Each of a gripper's two fingers slides 3 mm on crossed rollers and carries a customer's jaw, which may be loaded with 30 N along the travel, 20 mm ahead of its seat. Taking the drive pin's axis and the finger's back as datum, the 3.01 mm pin is pressed through, the jaw seats 6.5 mm ahead with an M3 screw 4.8 mm outboard, and rows of five loose 2 mm rollers run 4.75 mm to each side and 2 mm ahead, between rails whose faces are 4.9 mm out and 5 mm high. The rollers shift up to 1.6 mm along the finger and are kept in by 0.5 mm plates on both ends, each on two M1.6 screws 5 mm apart and 3.4 mm ahead of the back; closed, the pin comes within 4.92 mm of the centre plane, where the opposite finger begins. Yearly need: 4,000.

The finger is both roller track and jaw seat, so it is 420 stainless: milled and tapped soft, hardened, then ground. All four groove flanks are ground in one holding, which keeps the two rows parallel.

Length comes from the rows. Five rollers take 10 mm and their shift 1.6, so 12.3 mm leaves a little over. Only 4.1 mm lies inboard of the pin. With its plate, the closed finger then stops 0.3 mm short of the centre plane.

The body is 9.2 mm wide, 0.3 mm clear of each rail. Ahead of the rails it narrows to a pad 6.2 mm wide and 1.5 high, which lifts the jaw clear of them. The grooves have a root relief for the wheel, and 1.5 mm of steel remains between it and the pin's hole. The M3 thread runs right through, which gives full depth but does not stop an overlong screw.

The part in CadQuery (millimetres):

```python
"""Finger."""

import math

import cadquery as cq

PITCH = {1.6: 0.35, 2: 0.4, 2.5: 0.45, 3: 0.5}  # ISO metric coarse
TAP_RUN_OUT = 2  # pitches of plain hole under a thread
DRILL_POINT = 0.3  # height of a 118 degree point, in diameters
MOUTH = 0.15  # chamfer on tapped and reamed holes
RAIL_HEIGHT = 5
ROLLER_D = 2
RACE_Y, RACE_Z = 4.75, 2  # from the pin's axis and from the finger's back
RACE_RELIEF_WIDTH, RACE_RELIEF_DEPTH = 0.5, 1.75
FINGER_LENGTH, FINGER_WIDTH, FINGER_HEEL = 12.3, 9.2, 4.1  # the heel lies inboard of the pin
PAD_WIDTH, PAD_HEIGHT, PAD_EDGE = 6.2, 1.5, 0.3
JAW_THREAD, JAW_THREAD_X = 3, 4.8  # a jaw takes one M3 screw and the pin
PLATE_THREAD, PLATE_THREAD_DEPTH, PLATE_SCREW_PITCH, PLATE_SCREW_Z = 1.6, 2.6, 5, 3.4
PIN_D = 3
PLATE_HOLES = [(side * PLATE_SCREW_PITCH / 2, PLATE_SCREW_Z) for side in (-1, 1)]
FINGER_MIDDLE = FINGER_LENGTH / 2 - FINGER_HEEL


def turned(points):
    """A round piece from the (radius, z) corners of half its section."""
    return cq.Workplane("XZ").polyline(points).close().revolve(360, (0, 0), (0, 1))


def tap_drill(thread, depth):
    """Diameter and full depth of the hole under a thread."""
    return thread - PITCH[thread], depth + TAP_RUN_OUT * PITCH[thread]


def tapped(thread, depth):
    """The room of a blind tapped hole below z = 0."""
    r, (core, deep) = thread / 2, tap_drill(thread, depth)
    return turned([(0, 0), (r + MOUTH, 0), (r, -MOUTH), (r, -depth), (core / 2, -depth), (core / 2, -deep), (0, -deep - DRILL_POINT * core)])


def race(y):
    """The square way of one roller row, with a relief at the root of each V."""
    way = cq.Workplane("YZ", origin=(0, y, RACE_Z))
    square = way.polygon(4, ROLLER_D * math.sqrt(2)).extrude(FINGER_LENGTH, both=True)
    relief = way.rect(2 * RACE_RELIEF_DEPTH, RACE_RELIEF_WIDTH).extrude(FINGER_LENGTH, both=True)
    return square.union(relief)


def finger_ends():
    """The two end faces of a finger, each with its Z pointing out and its Y up."""
    return [cq.Plane(origin=(FINGER_MIDDLE + s * FINGER_LENGTH / 2, 0, 0), xDir=(0, s, 0), normal=(s, 0, 0)) for s in (-1, 1)]


pad = (
    cq.Workplane("XY", origin=(FINGER_MIDDLE, 0, RAIL_HEIGHT))
    .rect(FINGER_LENGTH, PAD_WIDTH)
    .extrude(PAD_HEIGHT)
    .faces(">Z")
    .edges()
    .chamfer(PAD_EDGE)
)
finger = (
    cq.Workplane("XY", origin=(FINGER_MIDDLE, 0, 0))
    .rect(FINGER_LENGTH, FINGER_WIDTH)
    .extrude(RAIL_HEIGHT)
    .union(pad)
)
for y in (RACE_Y, -RACE_Y):
    finger = finger.cut(race(y))

finger = (
    finger.faces("<Z")
    .workplane(origin=(0, 0, 0))
    .cskHole(PIN_D, PIN_D + 2 * MOUTH, 90)
    .faces(">Z")
    .workplane(origin=(JAW_THREAD_X, 0, 0))
    .cskHole(JAW_THREAD, JAW_THREAD + 2 * MOUTH, 90)
)

plate_hole = tapped(PLATE_THREAD, PLATE_THREAD_DEPTH).val()
for end in finger_ends():
    finger = finger.cut(
        cq.Workplane(end)
        .pushPoints(PLATE_HOLES)
        .eachpoint(lambda loc: plate_hole.moved(loc), useLocalCoordinates=True)
    )

result = finger
```
